An upright servo motor of about 29 kg drives a gear inside an oil-filled housing. Its flange has to sit 46 mm above the housing's pad, and this part fills the distance.

- Housing: bore 140 mm, 12 mm deep; four M12 threads on a 200 mm circle; pad about 258 mm across.
- Motor: flange 180 mm square with cut corners, 18 mm thick; spigot 114.3 × 8 mm with its own O-ring; four holes for M12 on the same 200 mm circle.
- The gear on the motor's shaft is 112 mm across and must pass through, so that the motor can be lifted out with it.
- Motor and bore must share one axis, since the gear's mesh depends on it.
- Torque 115 N·m at the peak. Oil must not leak at the joint.
- 600 a year.

Everything that matters here is round and on one axis, so it is a turned piece. The load is small: 115 N·m on a 200 mm bolt circle is under 300 N a screw. Aluminium 6061-T6 is strong enough and cuts fast.

The lower spigot is 139.9 mm in the 140 mm bore, 10 mm long, with a groove for a 3 mm O-ring. The motor centres in a 114.3 mm seat, 12 mm deep. The 112 mm gear passes it with just over 1 mm to spare on each side. Below the seat the bore opens to 118 mm.

Four plain 13.5 mm holes let long M12 screws run through motor and adapter into the housing. One set of screws clamps both joints, and the adapter needs no threads.

The body is 256 mm across, inside the pad's edge. A rim 6 mm thick and 26 mm high stands round the motor's flange; the flange's cut corners fit inside its 244 mm bore.

The part in build123d (millimetres):

```python
"""Motor adapter."""

import math
from typing import NamedTuple
from build123d import *

STOCK = 3
LEAD_IN = 1
DRILLED = 16
PITCH = {3: 0.5, 4: 0.7, 5: 0.8, 6: 1, 8: 1.25, 10: 1.5, 12: 1.75, 16: 2, 20: 2.5}
CLEARANCE = {3: 3.4, 4: 4.5, 5: 5.5, 6: 6.6, 8: 9, 10: 11, 12: 13.5, 16: 17.5, 20: 22}
COUNTERBORE = {4: 8, 5: 10, 6: 11, 8: 15, 10: 18, 12: 20, 16: 26, 20: 40}
WIDE_SLIP = 0.1  # off a turned spigot of more than 100; seats are H7, and the spigots of bought reducers and motors h7


def polar(radius, angle, centre=(0, 0)):
    return (centre[0] + radius * math.cos(math.radians(angle)), centre[1] + radius * math.sin(math.radians(angle)))


def ring(pcd, count, start=0, centre=(0, 0)):
    return [polar(pcd / 2, start + 360 * k / count, centre) for k in range(count)]


def level(z, side=1, centre=(0, 0)):
    """A face square to z that looks up (side 1) or down (-1); x stays x."""
    return Plane((*centre, z), x_dir=(1, 0, 0), z_dir=(0, 0, side))


class Cut(NamedTuple):
    """What is machined from one face. kind: drill, tap, ream, seat (a fitting bore), recess, spot (a spot face), face or rim (the chamfer round a faced boss)."""

    kind: str
    face: Plane  # its z points out of the metal
    d: float | tuple  # (length, width) of a faced pad
    depth: float = 0
    spots: tuple | list = ((0, 0),)
    sink: tuple = ()  # a counterbore: diameter, depth
    rough: float = 0  # the diameter of the hole that is there already
    through: bool = False
    over: float = STOCK + 2  # how high the metal may stand above the face
    point: float = 0.36  # the slope of a blind hole's floor: 0.36 from a drill of 140 degrees, 0.59 from one of 118


def clear(face, size, depth, spots, sink=0):
    """Through holes for screws of that size, with counterbores of that depth."""
    return Cut("drill", face, CLEARANCE[size], depth, spots, (COUNTERBORE[size], sink) if sink else (), through=True)


def tap_drill(cut):
    """Diameter and depth of the hole under a thread."""
    return round((cut.d - PITCH[cut.d]) * 20) / 20, cut.depth + (0 if cut.through else 3 * PITCH[cut.d])


def spun(points):
    """The solid that a closed profile of (radius, z) sweeps about z."""
    return Solid.revolve(Face(Wire.make_polygon([(r, 0, z) for r, z in points])), 360, Axis.Z)


def cutter(cut):
    """The room that one cut leaves, about the origin of its face."""
    over = cut.over
    if isinstance(cut.d, tuple):
        return Solid.extrude(Face.make_rect(*cut.d), (0, 0, over))
    r = cut.d / 2
    if cut.kind == "face":
        return Solid.make_cylinder(r, over)
    if cut.kind == "rim":
        return spun([(r - cut.depth - 0.3, 0.3), (r + 0.3, -cut.depth - 0.3), (r + 0.3, 0.3)])
    if cut.kind == "seat":
        return spun([(0, 0), (r + LEAD_IN, 0), (r, -LEAD_IN), (r, -cut.depth), (0, -cut.depth)])
    mouth = [(0, over), (cut.sink[0] / 2, over), (cut.sink[0] / 2, -cut.sink[1]), (r, -cut.sink[1])] if cut.sink else [(0, over * (cut.kind == "spot")), (r, over * (cut.kind == "spot"))]
    if cut.through or cut.kind in ("recess", "spot"):
        return spun([*mouth, (r, -cut.depth), (0, -cut.depth)])
    if cut.kind == "tap":
        core, deep = tap_drill(cut)
        return spun([*mouth, (r, -cut.depth), (core / 2, -cut.depth), (core / 2, -deep), (0, -deep - 0.18 * core)])
    return spun([*mouth, (r, -cut.depth), (0, -cut.depth - cut.point * r)])


def machine(*cuts):
    """Takes the cuts off the part that is being built."""
    for cut in cuts:
        room = cutter(cut)
        add([room.moved(cut.face.location * Pos(*spot)) for spot in cut.spots], mode=Mode.SUBTRACT, clean=False)


def stepped(start, steps, inside=False, edge=0.5):
    """(radius, z) along diameters that follow each other from z = start: steps are (diameter, z of its end); outer corners are chamfered."""
    sign, points, z = (1 if inside else -1), [], start
    for k, (d, end) in enumerate(steps):
        proud = [(not 0 <= j < len(steps) or (steps[j][0] - d) * sign > 2 * edge) and not (inside and d < DRILLED) for j in (k - 1, k + 1)]
        r = d / 2
        points += [(r + sign * edge, z), (r, z + edge)] if proud[0] else [(r, z)]
        points += [(r, end - edge), (r + sign * edge, end)] if proud[1] else [(r, end)]
        z = end
    return points


class Turned(NamedTuple):
    """A round piece along z: where it starts, and its diameters outside and inside, each with the z at which it ends."""

    start: float
    outer: list
    inner: list = ()
    edge: float = 0.5

    def outside(self):
        return stepped(self.start, self.outer, edge=self.edge)

    def inside(self):
        return stepped(self.start, self.inner, True, self.edge) if self.inner else [(0, self.start), (0, self.outer[-1][1])]


def half_section(points):
    """A closed profile of (radius, z), ready to revolve."""
    return Face(Wire.make_polygon([(r, 0, z) for r, z in points]))


def profile(shape):
    return half_section(shape.outside() + shape.inside()[::-1])


def ring_groove(d, cord, middle):
    """Steps of a spigot, up to the end of the groove in which an O-ring is squeezed by a fifth."""
    return [(d, middle - 0.7 * cord), (d - 1.6 * cord, middle + 0.7 * cord)]


class Motor(NamedTuple):
    """An AC servo with brake and absolute encoder. The flange is at z = 0, the shaft points to -z."""

    side: float
    flange: float
    length: float
    cap: tuple  # the encoder's cap: diameter, height
    spigot: float
    pcd: float
    screw: int
    shaft: tuple  # diameter, length
    key: tuple  # DIN 6885: width, height, length, depth in the shaft
    hollow: float = 0  # the bore of a hollow shaft

    def spots(self):
        return ring(self.pcd, 4, 45)


ARM_MOTOR = Motor(180, 18, 215, (92, 45), 114.3, 200, 12, (32, 45), (10, 8, 22, 5))
CASE_CORD = 3
ADAPTER_T = 46
ADAPTER_SPIGOT = 140
ADAPTER_PILOT, ADAPTER_RING_Z = ADAPTER_SPIGOT - WIDE_SLIP, -5
ADAPTER = Turned(-10, [*ring_groove(ADAPTER_PILOT, CASE_CORD, ADAPTER_RING_Z), (ADAPTER_PILOT, 0), (256, 72)], [(118, ADAPTER_T - 12), (ARM_MOTOR.spigot, ADAPTER_T), (244, 72)])
ADAPTER_CUTS = [clear(level(ADAPTER_T), ARM_MOTOR.screw, ADAPTER_T, ARM_MOTOR.spots())]
blank = ADAPTER
cuts = ADAPTER_CUTS

with BuildPart() as p:
    revolve(profile(blank), Axis.Z)
    machine(*cuts)

result = p.part
```
